Each fin of the vehicle turns on its own short shaft. Distances here run outward from the hull's axis.

- 37 to 51 mm: a steel crank arm with an 8 mm bore turns the shaft; an M5 set screw enters it at 44, square to the fin's plane. A recess in each face of the arm, 12.5 mm wide and 2.5 mm deep, leaves the bore from 39.5 to 48.5; the outer one takes the bush's end.
- 48.7 to 86.7 mm: a plastic bush, 8.1 mm bore, fixed in the frame.
- From 86.9 mm: the printed nylon fin, at least 11 mm thick out to 165.

The fin's lift is 15 N, centred at 183 mm, with up to 0.3 N m of twist. The shaft swings ±15° for weeks in sea water. Fin and shaft must come off together from outside, and must not fall out if the set screw slackens a little. Eight a year.

Bending is worst at the bush's outer face: 15 N × 96 mm = 1.4 N m, or 29 MPa in a 7.95 mm shaft. Strength is no issue; corrosion is. Stainless pits in the still water inside a bush, and titanium doesn't, so the shaft is grade 2. It is faced from 8 mm bar, milled in V-blocks and ground, which leaves 0.15 mm of play in the bush.

It runs from 37 to 165 mm, 128 mm long. Two flats on the last 30 mm, 6.8 mm across, key it in the fin, where it is bonded.

At the inner end the set screw bears in a notch 8 mm long and about 1 mm deep. The notch has a shoulder at each end, so a slack screw still catches. Backing the screw right out frees fin and shaft together.

CAD program (FreeCAD, mm):

```python
"""Stock: a fin's shaft. z = 0 is its inner end, 37 mm from the hull's axis, and z runs outward."""

import FreeCAD as App
import Part
from FreeCAD import Vector

LEAD_IN = 0.5
STOCK_D, STOCK_FLAT, STOCK_IN, STOCK_OUT, STOCK_KEY_L = 7.95, 3.4, 37, 165, 30
STOCK_NOTCH, STOCK_NOTCH_L = 2.9, 8  # a flat with a shoulder at each end, which a slack set screw still catches
WEB_T = 14


def shaft_flat(at, start, length):
    return Part.makeBox(at, 4 * at, length, Vector(at, -2 * at, start))


STOCK_L = STOCK_OUT - STOCK_IN


def make_stock():
    stock = Part.makeCylinder(STOCK_D / 2, STOCK_L)
    stock = stock.makeChamfer(LEAD_IN, [e for e in stock.Edges if isinstance(e.Curve, Part.Circle)])
    notch = shaft_flat(STOCK_NOTCH, (WEB_T - STOCK_NOTCH_L) / 2, STOCK_NOTCH_L)
    key = shaft_flat(STOCK_FLAT, STOCK_L - STOCK_KEY_L, STOCK_KEY_L)
    opposite_key = key.rotated(Vector(0, 0, 0), Vector(0, 0, 1), 180)
    return stock.cut([notch, key, opposite_key]).removeSplitter()


result = make_stock()
Part.show(result)
```
